- Job: hold a pair of thrust bearings in their block, so that a ball screw cannot move endwise.
- Datum: screw axis, at the outer face of the bearings.
- The bearings are 52 across and stand nominally 0.8 proud of the block; the thinnest pair stands less proud, but still proud.
- The block has four M6 threads, 14 deep, on a 70 circle, at 45° to its sides. Its top edge is 46 above the axis.
- A lock nut 38 across turns with the screw and sticks out 18 from the datum.
- A coupling turns from 44 outward.
- Thrust on the cap: 8 kN peak.
- 60 a year, in a dusty welding shop; the bearings have their own seals.

The cap must press on the bearings' outer rings and stay clear of the turning nut. A flat ring does that: bore 40, 1 mm clear of the nut all round, and 88 outside, which stays 2 mm below the block's top edge.

Because the bearings stand proud, the cap touches them and not the block, so the four screws clamp the pair without a machined spigot. That lets it be laser-cut from 10 mm S235 and drilled in a jig, with no turning.

Each screw must hold 2 kN of the peak thrust. The load sits about 11 mm inside the screw circle, which bends the ring with 8,000 × 11 / 2π = 14 N m, about 48 MPa where a 6.6 mm hole weakens it.

Tightening the screws bends it more, as there is a gap under them. At 5 N m each pulls about 5 / (0.2 × 0.006) = 4,200 N, 17 kN in all: twice the peak thrust, and about 100 MPa in the ring. The usual 10 N m for M6 would give about 200 MPa, close to the 235 MPa at which S235 yields, so the screws are tightened to 5 N m only.

CAD program (build123d, mm):

```python
"""Bearing cap."""

from collections import namedtuple
from build123d import *

X, Y, Z, O = Vector(1, 0, 0), Vector(0, 1, 0), Vector(0, 0, 1), Vector(0, 0, 0)
V = Vector
CUT = Mode.SUBTRACT
CLEAR = {3: 3.4, 4: 4.5, 5: 5.5, 6: 6.6, 8: 9, 10: 11, 12: 13.5, 16: 18}  # ISO 273, medium; but M16 has 18 in place of 17.5
CAP_T = 10
CAP_D = 88
CAP_PCD = 70
CAP_BORE = 40


def seat(at=O, way=Z):
    """A place at a point, with its z along a way."""
    return Plane(V(at), x_dir=Y if abs(way.X) > 0.5 else X, z_dir=way).location


def ring(count, pcd, at=O, way=Z, turn=0):
    """A bolt circle; unless it is turned, its holes straddle the axes."""
    return [(seat(at, way) * Rot(0, 0, turn + (k + 0.5) * 360 / count) * Pos(pcd / 2, 0, 0)).position for k in range(count)]


Hole = namedtuple("Hole", "kind at way d depth through pitch")
HOLE_TABLE = []  # the holes of the pieces built so far, as on a drawing's hole table


def sink(kind, points, way, d, depth, through, profile, pitch=0):
    """Cuts a hole of that profile at each point; way points out of the face."""
    section = Face(Wire.make_polygon([(r, 0, z) for r, z in profile]))
    tool = Solid.revolve(section, 360, Axis.Z)
    add([tool.moved(seat(p, way)) for p in points], mode=CUT)
    HOLE_TABLE.extend(Hole(kind, V(p), way, d, depth, through, pitch) for p in points)


def drilled(points, way, d, depth):
    sink("drill", points, way, d, depth, True, [(0, 0), (d / 2, 0), (d / 2, -depth), (0, -depth)])


def turned(profile, at=O, way=Z, mode=Mode.ADD):
    """Revolves (radius, height) corners about a way."""
    face = Plane(seat(at, way))
    with BuildSketch(Plane(face.origin, x_dir=face.x_dir, z_dir=-face.y_dir)) as section:
        Polygon(*profile, align=None)
    revolve(section.sketch, Axis(face.origin, way), mode=mode)


def disc(d, z0, z1, at=O, way=Z, bore=0, mode=Mode.ADD):
    turned([(bore / 2, z0), (d / 2, z0), (d / 2, z1), (bore / 2, z1)], at, way, mode)


with BuildPart() as p:
    disc(CAP_D, 0, CAP_T, bore=CAP_BORE)
    drilled(ring(4, CAP_PCD, Z * CAP_T), Z, CLEAR[6], CAP_T)

result = p.part
```
